A chest of drawers stands on four legs; this one serves at the front right and, turned half round, at the rear left. That makes 4,000 a year.

Datum: the leg's centre at its top face, under the chest's floor panel. The chest's edges are 36 mm away, to the front and to the right, and the leg must stay inside them. The floor is 140 below the datum, including a rubber glide 20 across and 2 thick.

Two aprons, 20 thick and 60 high, are joined to it permanently in the factory, tops level with the datum. One runs left and one runs to the rear. Their ends are 12 from the datum, and their centrelines lie 2 outboard of it.

The chest gets pushed across floors: allow 300 N sideways at the foot, in any direction, and 400 N down. The leg is in plain sight.

The sideways push governs, because it tries to lever the leg off its aprons. I turn the leg from pine with the grain along it, 138 high, tapering from 42 to 30 across. It leans 6 degrees along the diagonal, which moves the foot 10 mm outward both ways and keeps it inside the chest's edges.

Two flats, 12 mm from the centre, seat the aprons. Each apron gets two glued 8 x 50 beech dowels, half in the leg. From both sides the holes cross the leg's middle, so they are staggered: 12 and 36 down for the left apron, 24 and 49 for the rear one. At least 4 mm of wood stays between them.

At 300 N the worse pair sees 300 x 116 / 24 = 1,450 N a dowel, or 2.3 MPa on the glue.

The foot's rim is rounded at 2 mm. Lacquer keeps out of the dowel holes, so the glue grips bare wood.

CAD program (FreeCAD, mm):

```python
"""Right leg."""

from math import hypot, radians, sqrt, tan

import FreeCAD as App
import Part
from FreeCAD import Vector

BASE_H = 140
SPARE = 1  # blind holes run on past what goes into them
LEG_TOP_D = 42
LEG_FOOT_D = 30
LEG_LEAN = 6
FOOT_R = 2
GLIDE_T = 2
APRON_OUT = 2
SEAT = 12
LEG_DOWEL_D, LEG_DOWEL_L = 8, 50  # half in the leg and half in the apron
SHORT_DOWEL_ZS, LONG_DOWEL_ZS = (-24, -49), (-12, -36)  # staggered, so that they miss each other in the leg
LEG_H = BASE_H - GLIDE_T
SPLAY = LEG_H * tan(radians(LEG_LEAN)) / sqrt(2)


def bore(points, direction, d, depth):
    return [Part.makeCylinder(d / 2, depth + SPARE, point, direction) for point in points]


def leg_axis():
    """Up the leg: the foot splays out along the diagonal."""
    return Vector(-SPLAY, SPLAY, LEG_H).normalize()


length, taper = hypot(LEG_H, SPLAY, SPLAY), (LEG_TOP_D - LEG_FOOT_D) / 2
cone = Part.makeCone(
    LEG_FOOT_D / 2 - taper / 2,
    LEG_TOP_D / 2 + taper / 2,
    2 * length,
    leg_axis() * (-1.5 * length),
    leg_axis(),
)

# flat seats for the aprons
envelope = Part.makeBox(
    2 * LEG_TOP_D, 2 * LEG_TOP_D, LEG_H, Vector(-SEAT, SEAT - 2 * LEG_TOP_D, -LEG_H)
)
leg = cone.common(envelope).Solids[0]
foot = min(leg.Faces, key=lambda face: face.CenterOfMass.z)
leg = leg.makeFillet(FOOT_R, foot.Edges)

short_dowels = [Vector(APRON_OUT, SEAT, z) for z in SHORT_DOWEL_ZS]
long_dowels = [Vector(-SEAT, -APRON_OUT, z) for z in LONG_DOWEL_ZS]
leg = leg.cut(bore(short_dowels, Vector(0, -1, 0), LEG_DOWEL_D, LEG_DOWEL_L / 2))
leg = leg.cut(bore(long_dowels, Vector(1, 0, 0), LEG_DOWEL_D, LEG_DOWEL_L / 2))

result = leg
Part.show(result)
```
